Design the large gear that turns one rotor of a 77.5 g quadcopter. Each craft has four, which makes 400,000 a year.

Heights are from the ground, radii from the rotor's axis.
- Pinion: 9 teeth, module 0.4, 20°, profile shift +0.4, on an axis 14.2 mm away, teeth from 40.6 to 43.0 mm.
- Rotor shaft: knurled seat 1.6 mm across, from 38.8 to 43.85 mm. A 2.4 mm head under it pushes the gear up with up to 0.4 N.
- Lower bush: 4 mm flange facing down at 44.3 mm. The gear bears on it and needs 0.15 mm of float there.
- Housing: floor at 40.2 mm with a 6.4 mm hole on the axis; free radius 13 mm; ceiling at 43.0 mm over the pinion.
- Torque 6 mN·m at full throttle, 9 mN·m with the rotor blocked; speed about 4,000 rpm.
- Air up to 40 °C and very humid. Low mass matters.

With 14.2 mm between axes and 9 teeth on the pinion, this gear gets 2 × 14.2 / 0.4 - 9 = 62 teeth, shifted by -0.4. It measures 25.2 mm over the tips.

Tip clearance is only 0.14 mm, so swelling decides the material: acetal hardly grows in damp air, where nylon could close the gap. The tooth load is at most 9 / 12.4 = 0.73 N, light enough for a face of 1.6 mm.

To save mass the web is 0.8 mm thick and opened into six spokes of 1.3 mm. A rim about 1 mm deep stays under the teeth.

The hub is much longer than the teeth are wide, 5.35 mm, which keeps the wheel square on its thin shaft. Its bore of 1.52 mm bites on the knurl. It ends at 44.15 mm to leave the float. Its foot widens to 4.6 mm, giving the gate a place beside the shaft's head, inside the housing's hole.

The part in FreeCAD (millimetres):

```python
"""Main gear."""

import math
import FreeCAD as App
import Part
from FreeCAD import Vector

DRAFT = 1
MODULE = 0.4
WHEEL_TEETH = 62
SHIFT = 0.4
ADDENDUM = 0.9
BACKLASH = 0.1
WHEEL_Z, WHEEL_W, WHEEL_HUB_D, WHEEL_HUB_FOOT = 40.9, 1.6, 3.2, 38.8
WHEEL_WEB, WHEEL_RIM_D, WHEEL_WINDOW_R, WHEEL_SPOKES, WHEEL_SPOKE_W = 0.8, 21.4, (3, 10.2), 6, 1.3
WHEEL_FOOT_D = 4.6  # the hub's lower end has room for the gate beside the shaft's head
BUSH_FLANGE_H = 0.5
SHAFT_SEAT_D = 1.6
TUBE_FOOT = 44.8
END_FLOAT = 0.3
WHEEL_HUB_TOP = TUBE_FOOT - BUSH_FLANGE_H - END_FLOAT / 2
KNURL_PRESS = 0.08


def polar(r, angle):
    return Vector(r * math.cos(math.radians(angle)), r * math.sin(math.radians(angle)), 0)


def steps(first, last, count):
    return [first + (last - first) * k / count for k in range(count + 1)]


def post(z0, z1, d, draft):
    """Round post along Z, d across at z1 and growing toward z0 by the draft."""
    root = d + 2 * abs(z1 - z0) * math.tan(math.radians(draft))
    return Part.makeCone(root / 2, d / 2, abs(z1 - z0), Vector(0, 0, z0), Vector(0, 0, z1 - z0))


def gear_outline(teeth, shift, first=0.0):
    """Involute teeth of 20 degrees; the first tooth's middle lies at that angle."""
    pitch = MODULE * teeth / 2
    base, tip, root = pitch * math.cos(math.radians(20)), pitch + MODULE * (ADDENDUM + shift), pitch - MODULE * (1.25 - shift)

    def involute(r):
        a = math.acos(min(base / r, 1))
        return math.tan(a) - a

    thick = MODULE * (math.pi / 2 + 2 * shift * math.tan(math.radians(20))) - BACKLASH / 2
    flank = [(r, math.degrees(thick / 2 / pitch + involute(pitch) - involute(r))) for r in steps(max(root, base), tip, 2)]
    edges = []
    for k in range(teeth):
        middle = first + 360 * k / teeth
        up, down = ([polar(r, middle + way * a) for r, a in flank[::-way]] for way in (-1, 1))
        edges += [Part.Arc(*up).toShape(), Part.LineSegment(up[-1], down[0]).toShape(), Part.Arc(*down).toShape()]
        gap = [polar(root, middle + flank[0][1]), polar(root, middle + 360 / teeth - flank[0][1])]
        gap = [down[-1], *gap, polar(base, middle + 360 / teeth - flank[0][1])] if root < base else gap
        edges += [Part.LineSegment(a, b).toShape() for a, b in zip(gap, gap[1:])]
    return Part.Face(Part.Wire(edges))


outline = gear_outline(WHEEL_TEETH, -SHIFT, 180 / WHEEL_TEETH).translated(Vector(0, 0, WHEEL_Z))
gear = outline.extrude(Vector(0, 0, WHEEL_W))
for face, way in ((WHEEL_Z, 1), (WHEEL_Z + WHEEL_W, -1)):
    gear = gear.cut(post(face, face + way * (WHEEL_W - WHEEL_WEB) / 2, WHEEL_RIM_D, 10))

# windows between the spokes, with rounded corners
base = Vector(0, 0, WHEEL_Z)
ring = Part.makeCylinder(WHEEL_WINDOW_R[1], WHEEL_W, base).cut(Part.makeCylinder(WHEEL_WINDOW_R[0], WHEEL_W, base))
spoke = Part.makeBox(WHEEL_RIM_D / 2, WHEEL_SPOKE_W, WHEEL_W, Vector(0, -WHEEL_SPOKE_W / 2, WHEEL_Z))
for k in range(WHEEL_SPOKES):
    ring = ring.cut(spoke.rotated(Vector(0, 0, 0), Vector(0, 0, 1), 360 * k / WHEEL_SPOKES))
for window in ring.Solids:
    corners = [e for e in window.Edges if e.BoundBox.ZLength > WHEEL_W / 2]
    gear = gear.cut(window.makeFillet(0.7, corners))

for end, d in ((WHEEL_HUB_FOOT, WHEEL_FOOT_D), (WHEEL_HUB_TOP, WHEEL_HUB_D)):
    gear = gear.fuse(post(WHEEL_Z + WHEEL_W / 2, end, d, DRAFT))
gear = gear.removeSplitter()
gear = gear.cut(Part.makeCylinder((SHAFT_SEAT_D - KNURL_PRESS) / 2, WHEEL_HUB_TOP - WHEEL_HUB_FOOT, Vector(0, 0, WHEEL_HUB_FOOT)))
gear = gear.cut(post(WHEEL_HUB_FOOT, WHEEL_HUB_FOOT + 0.3, SHAFT_SEAT_D - KNURL_PRESS, 30))

result = gear.removeSplitter()
Part.show(result)
```
